A plastic gear has to be driven by a keyed gearbox shaft. This part joins them, and 30 are built a year.

Datum: the gear's lower face.

- Shaft: enters from above, 14 mm in diameter, with a 5 mm wide parallel key, 10 mm long, standing 2 mm proud. A 20 mm shoulder lies at +12 mm. The shaft ends at +0.5 mm with an M4 thread for a screw and washer.
- Gear: 26 mm bore through an 8 mm web; above the web, a recess 44.5 mm across and 4 mm deep. Four 4.1 mm holes lie on a 35 mm circle, and M4 × 12 screws come up through them.
- Torque: 4.5 N m peak at 1,500 rpm.
- The gear must run true and come off for service.
- Up to 80 °C, slightly damp.

The key shows why a separate hub is needed. At 4.5 N m it presses with 4.5 / 0.007 = 643 N on about 5 × 2 mm of straight flank, or 64 MPa. A plastic bore would creep under that. C45 steel takes it without hardening.

I turn the hub and part it off, then broach the keyway, and drill and tap the flange. Last it is blackened and oiled, as bare C45 would rust in the damp. The spigot is 25.9 mm in the gear's 26, so the gear goes on by hand. Over the keyway's corners 3.3 mm of wall remains.

The 44 mm flange fills the recess and spreads the screws' clamping force over the top of the web. Below, their button heads, 7.6 mm across, press on only 32 mm² of plastic each. A usual 2 N m would give some 2,500 N there, or 78 MPa, and crush it. So the screws get 0.5 N m, which makes about 20 MPa, and threadlocker, for which the threads are first degreased. The flange's four M4 threads run right through its 4 mm, which is as far as the M4 × 12 screws reach. At 12 mm the hub is 0.5 mm longer than the shaft's seat, so the shoulder and the end washer clamp steel and never squeeze the gear.

CAD program (OpenSCAD, mm):

```openscad
// Centre hub.

$fn = 96;
eps = 0.01;

SERVO_SHAFT = 14;
ROTOR_GEAR_W = 12;
CENTRE_HUB_D = 26;  // the steel hub of the acetal gear
CENTRE_FLANGE = [44, 4];  // diameter, thickness
CENTRE_SCREWS = circle_of(17.5, 4, 45);
CENTRE_SCREW_D = 4;
CENTRE_KEY = [SERVO_SHAFT, 5];  // bore, key width
KEY_HUB_DEPTH = 2.3;  // DIN 6885: depth in the hub

CENTRE_WEB = ROTOR_GEAR_W - CENTRE_FLANGE[1];
HUB_CHAMFER = 0.5;
FLANGE_CHAMFER = 0.3;

function polar(r, angle) = [r * cos(angle), r * sin(angle)];

function circle_of(r, count, first = 0) =
    [for (k = [0 : count - 1]) polar(r, first + k * 360 / count)];

module body() {
    hub_r = (CENTRE_HUB_D - 0.1) / 2;
    flange_r = CENTRE_FLANGE[0] / 2;
    rotate_extrude()
        polygon([
            [0, 0],
            [hub_r - HUB_CHAMFER, 0],
            [hub_r, HUB_CHAMFER],
            [hub_r, CENTRE_WEB],
            [flange_r, CENTRE_WEB],
            [flange_r, ROTOR_GEAR_W - FLANGE_CHAMFER],
            [flange_r - FLANGE_CHAMFER, ROTOR_GEAR_W],
            [0, ROTOR_GEAR_W]
        ]);
}

module keyway(key, z0, z1) {
    d = key[0];
    width = key[1];
    translate([0, 0, z0 - eps])
        linear_extrude(z1 - z0 + 2 * eps) {
            circle(d = d);
            translate([0, -width / 2])
                square([d / 2 + KEY_HUB_DEPTH, width]);
        }
}

difference() {
    body();
    keyway(CENTRE_KEY, 0, ROTOR_GEAR_W);
    for (p = CENTRE_SCREWS)
        translate([p[0], p[1], CENTRE_WEB - eps])
            cylinder(d = CENTRE_SCREW_D, h = CENTRE_FLANGE[1] + 2 * eps);
}
```
